A mower's battery goes in from below, and this cover closes its well. Heights are upward from the chassis's outer face.
- Opening: an outline 118.6 x 118.6 mm overall, which reaches 57.3 mm from the well's middle toward the nose and 61.3 mm toward the tail, with a seat 3.7 mm up; four holes for 2.9 mm screws at (±39.5, ±53.5) from that middle.
- Well: 87.2 x 72.8 mm with 3 mm corners. Its mouth is wider by 3.9 mm a side at height 6.1, where a cord seal of 2.4 mm has to close it. The widened mouth ends at height 9.5.
- Battery: 0.4 kg, underside at height 4.5; the cover carries it.
- Nothing may stand below the outer face by more than a screw head, since grass passes under it.
- Hosed from all sides; opened by the owner with a screwdriver.
- Quantity: 30,000 a year.

Water is the main concern, so the seal works sideways on a spigot instead of under the plate. Its squeeze then doesn't depend on how hard the owner tightens the screws. The spigot stands 2 mm outside the well's outline and leaves a gap of 1.9 mm, which squeezes the 2.4 mm cord by 21%. A step at height 4.9 carries the cord.

The plate is 2.5 mm thick, moulded in PP with 30% glass. Three ribs rise to height 4.5 and carry the battery, and also stiffen the plate. The four screws sit in tabs outside the seal, so their holes can't leak into the well. Bosses at the screws reach the seat at 3.7 and set the depth. Recesses 0.6 mm deep give the heads a flat seat. One tab also has a small slot.

The part in CadQuery (millimetres):

```python
"""Battery hatch, as it sits in the mower: z = 0 is the ground, and the chassis's outer face is at z = 42.
The well's middle is at x = y = 0, and the nose lies toward -x."""

import math
import cadquery as cq

DRAFT = 1
SMALL = (2.9, 2.3, 3.3, 6.2)
FLOOR_Z = 42
GASKET = 1.2
HATCH = [(-57, 47, 9), (-45, 48, 3), (-44, 59, 5), (44, 59, 5), (45, 48, 3), (57, 46, 9), (58, 36.5, 2), (61, 35, 0.8)]
SEAL_GAP, SPIGOT, SPIGOT_Z = 1.9, 2, (46.9, 48.1, 51.2)      # of the hatch: its step, its seal, its top
HATCH_T, HATCH_SCREWS = 2.5, [(-39.5, 53.5), (39.5, 53.5)]
WELL_X = 43.6
WELL_Y = 36.4
PACK_Z = 46.5


def tan(degrees):
    return math.tan(math.radians(degrees))


def both(places):
    """Each place, and its twin on the other side of the mower."""
    return [(x, s * y) for x, y in places for s in (-1, 1)]


def around(half):
    """A whole outline, anticlockwise, from its half that runs from the nose to the tail."""
    return [(x, -y, r) for x, y, r in half] + half[::-1]


def outline(points, z, grow=0.0):
    """An anticlockwise polygon at height z, its corners' radii as third numbers, grown by an even margin."""
    corners, ends = [cq.Vector(x, y, z) for x, y, _ in points], []
    for k, p in enumerate(corners):
        a = (p - corners[k - 1]).normalized()
        b = (corners[(k + 1) % len(corners)] - p).normalized()
        turn = math.atan2(a.cross(b).z, a.dot(b))
        out = (a + b).normalized().cross(cq.Vector(0, 0, 1))
        p = p + out * (grow / math.cos(turn / 2))
        radius = points[k][2] + math.copysign(1, turn) * grow
        leg = radius * math.tan(abs(turn) / 2)
        bulge = math.copysign(radius, turn) * (1 / math.cos(turn / 2) - 1)
        ends.append((p - a * leg, p - out * bulge, p + b * leg))
    edges = []
    for (start, middle, end), following in zip(ends, ends[1:] + ends[:1]):
        edges.append(cq.Edge.makeThreePointArc(start, middle, end))
        edges.append(cq.Edge.makeLine(end, following[0]))
    return cq.Wire.assembleEdges(edges)


def pad(points, z0, z1, grow=0.0, draft=DRAFT):
    """That polygon at z0, drawn to z1; it narrows on the way by the draft."""
    ends = [outline(points, z0, grow), outline(points, z1, grow - abs(z1 - z0) * tan(draft))]
    return cq.Workplane(obj=cq.Solid.makeLoft(ends, True))


def frame(points, z0, z1, inside, outside, draft):
    """A wall that follows that polygon, between two margins."""
    return pad(points, z0, z1, outside, draft).cut(pad(points, z0, z1, inside, -draft))


WELL = [(-WELL_X, -WELL_Y, 3), (WELL_X, -WELL_Y, 3), (WELL_X, WELL_Y, 3), (-WELL_X, WELL_Y, 3)]
SEAT_Z = FLOOR_Z + HATCH_T + GASKET

floor = cq.Workplane("XY", origin=(0, 0, FLOOR_Z))
root = cq.Workplane("XY", origin=(0, 0, FLOOR_Z + 1))

hatch = pad(around(HATCH), FLOOR_Z + HATCH_T, FLOOR_Z)
bosses = root.pushPoints(both(HATCH_SCREWS)).circle(7 / 2).extrude(SEAT_Z - FLOOR_Z - 1, taper=0.7)
ribs = root.pushPoints([(0, -24), (0, 0), (0, 24)]).rect(72, 1.6).extrude(PACK_Z - FLOOR_Z - 1, taper=0.6)
hatch = hatch.union(bosses).union(ribs)

# spigot that carries the seal into the well, on a step
step, _, top = SPIGOT_Z
hatch = hatch.union(frame(WELL, FLOOR_Z + 1, top, 0.1, SPIGOT + 0.05, 0.6))
hatch = hatch.union(frame(WELL, FLOOR_Z + 1, step, 1, SPIGOT + SEAL_GAP - 0.2, 0.6))

# screw holes, and the recesses for the screw heads at the corners
bores = floor.pushPoints(both(HATCH_SCREWS)).circle(SMALL[2] / 2).extrude(SEAT_Z + 1 - FLOOR_Z)
recesses = (
    floor.pushPoints([(x + math.copysign(3.5, x), y + math.copysign(3.5, y)) for x, y in both(HATCH_SCREWS)])
    .rect(17, 17)
    .extrude(0.6)
    .edges("|Z")
    .fillet(5)
)
slot = floor.center(-20, 54).slot2D(6.5, 2.5).extrude(HATCH_T)
hatch = hatch.cut(bores).cut(recesses).cut(slot)

result = hatch
```
